- Needed: 1,000 covers a year for the gap between a robot's cast base and the connection box behind it, where the cables cross.
- Datum: the cover's front face at mid-width; x runs to the rear, y sideways. All supports lie at one level.
- Front supports: two cast posts with M8 threads at x = 31, y = ±120.
- Rear supports: the box's two top flanges, with M6 threads at x = 111 and 147, y = ±222. Each flange's inner edge is at y = ±210.
- The casting's top lies 59 mm below the supports. The front must be screened down to it without touching.
- It carries only its own weight and must come off from above.
- Damp hall, wiped down.

All six supports lie in one plane, so a flat top with one folded apron does the whole job.

The sheet is 3 mm DC01, 470 mm wide and 165 mm deep. It reaches 13 mm past the outer screws at each side and 18 mm past the rear ones. The front apron is 52 mm high over the outside and ends 10 mm above the casting, so a rough cast surface can't lift the cover off its posts. The fold also stiffens the long front edge between and beyond the posts.

There are four 6.6 mm holes for the M6 and two 9 mm holes for the M8. That clearance takes up the difference in position between a machined casting and a folded box.

The ends have no aprons. They would need two more folds and corner reliefs, and the box flanges already lie beneath them at the rear. The blank is laser-cut, folded once and powder-coated.

CAD program (OpenSCAD, mm):

```openscad
// Base cover, drawn upside down: the top's outer face lies on z = 0, and the apron points to +z. x = 0 is the front face.
//
// COVER_POSTS, BASE_COVER and BASE_COVER_SCREWS give x forward from the robot's axis 1, where the front face is at -335.

$fn = 96;
eps = 0.01;

function polar(radius, angle, centre = [0, 0]) = centre + radius * [cos(angle), sin(angle)];

function corners(wide, high, centre = [0, 0]) =
    [for (s = [[1, 1], [-1, 1], [-1, -1], [1, -1]]) centre + [s[0] * wide / 2, s[1] * high / 2]];

CLEAR_6 = 6.6;
CLEAR_8 = 9;
COVER_POSTS = [[-366, 120], [-366, -120]];
SHEET = 3;
SHEET_BEND = 4;
BASE_COVER = [-500, -335, 470, 52];  // rear edge, front, width, drop
BASE_COVER_SCREWS = corners(36, 444, [-464, 0]);

rear = BASE_COVER[0];
front = BASE_COVER[1];
width = BASE_COVER[2];
drop = BASE_COVER[3];

function arc(radius, from, to, centre) =
    let (steps = $fn / 4)
    [for (i = [0 : steps]) polar(radius, from + (to - from) * i / steps, centre)];

// The section of a sheet with one bend. The outer faces meet at the origin; one leg runs along +x, the other along +y.
module bent_strip(first, second, thick, radius) {
    centre = [thick + radius, thick + radius];
    polygon(concat(
        [[first, 0], [first, thick]],
        arc(radius, 270, 180, centre),
        [[thick, second], [0, second]],
        arc(radius + thick, 180, 270, centre)
    ));
}

module cut_holes(places, d) {
    for (p = places)
        translate([front - p[0], p[1], -eps])
            cylinder(d = d, h = SHEET + 2 * eps);
}

difference() {
    rotate([90, 0, 0])
        linear_extrude(height = width, center = true)
            bent_strip(front - rear, drop, SHEET, SHEET_BEND);
    cut_holes(BASE_COVER_SCREWS, CLEAR_6);
    cut_holes(COVER_POSTS, CLEAR_8);
}
```
